Each motor of our finger joint has two flat stators, one on either side of a magnet disc. This part carries the magnetic flux of one stator, so we need 2,000 a year. z = 0 is its back, which lies on an aluminium plate.

Six coils slip over it from the front. Each is a tape winding 1.45 mm thick and 1.8 mm high, with 0.04 mm play inside. Under them lie a film and a board, 0.45 mm together. The magnets, between radii of 3.2 and 7.7 mm, pass at z = 3.5, and the air gap is to be 0.2 mm.

A 7.2 mm hub centres the part on one side of the motor, and a 16.04 mm recess on the other. A 0.8 mm pin at 7.5 mm radius sets its angle. The field alternates at 333 Hz and reaches about 1.3 T, so magnetic losses count.

At 333 Hz, solid iron would heat up from eddy currents, and laminations can't easily follow a flux that turns from axial to sideways. I use a soft magnetic relative of sintered steel: iron powder with insulated grains, pressed and cured below sintering heat. The shape suits it, since all teeth stand straight up from a flat back and leave the die in one direction. Only the finished bore comes too near them: at 0.28 mm from the teeth, it would leave the punch a wall that breaks. So the hole is pressed at 5.8 mm, which gives that wall 1 mm, and bored out after curing.

The back is 1 mm thick and 16 mm across, with a 7.24 mm bore for the hub. Six teeth rise 2.3 mm to z = 3.3, which leaves the 0.2 mm gap; back and tips are ground to hold it. Slots of 3.2 mm between teeth take two coil sides of 1.49 mm with about 0.2 mm to spare. Tooth corners have 0.45 mm radius, so the tape bends round them. The pin's slot is cut in the rim midway between two teeth, where it takes no iron from them.

The part in CadQuery (millimetres):

```python
"""Yoke."""

import math
import cadquery as cq

BOND = 0.04
YOKE_D, YOKE_HUB_D, YOKE_T = 16, 7.2, 1
COILS, CORE_X0, CORE_R1, CORE_SLOT, CORE_CORNER = 6, 3.9, 6.95, 3.2, 0.45  # the yoke's teeth, one in each coil
CORE_H = 2.3
STAGGER = 7.5  # half a cogging period between the stators, which leaves 0.3 of 2.2 mN m
KEY_D = 0.8
KEY_R = 7.5
KEY_ANGLE = 60
COIL_ANGLES = [(k + 0.5) * 360 / COILS for k in range(COILS)]


def polar(radius, angle):
    return radius * math.cos(math.radians(angle)), radius * math.sin(math.radians(angle))


def core():
    """A tooth of the yoke: one of equal sectors, less half a slot on each side."""
    apex = CORE_SLOT / 2 / math.sin(math.pi / COILS)
    inner_y = (CORE_X0 - apex) * math.tan(math.pi / COILS)
    outer_x, outer_y = polar(CORE_R1, 180 / COILS - math.degrees(math.asin(CORE_SLOT / 2 / CORE_R1)))
    return (
        cq.Workplane("XY")
        .moveTo(CORE_X0, -inner_y)
        .lineTo(outer_x, -outer_y)
        .threePointArc((CORE_R1, 0), (outer_x, outer_y))
        .lineTo(CORE_X0, inner_y)
        .close()
        .extrude(YOKE_T + CORE_H)
        .edges("|Z")
        .fillet(CORE_CORNER)
    )


key_angle = KEY_ANGLE + STAGGER / 2
yoke = (
    cq.Workplane("XY")
    .circle(YOKE_D / 2)
    .circle((YOKE_HUB_D + BOND) / 2)
    .extrude(YOKE_T)
    .pushPoints([polar(YOKE_D / 2, key_angle)])
    .slot2D(YOKE_D - 2 * KEY_R + KEY_D + BOND, KEY_D + BOND, key_angle)
    .cutThruAll()
)

# It is turned by half the stagger, and the one that faces it as far the other way.
tooth = core()
for angle in COIL_ANGLES:
    yoke = yoke.union(tooth.rotate((0, 0, 0), (0, 0, 1), angle + STAGGER / 2))

result = yoke
```
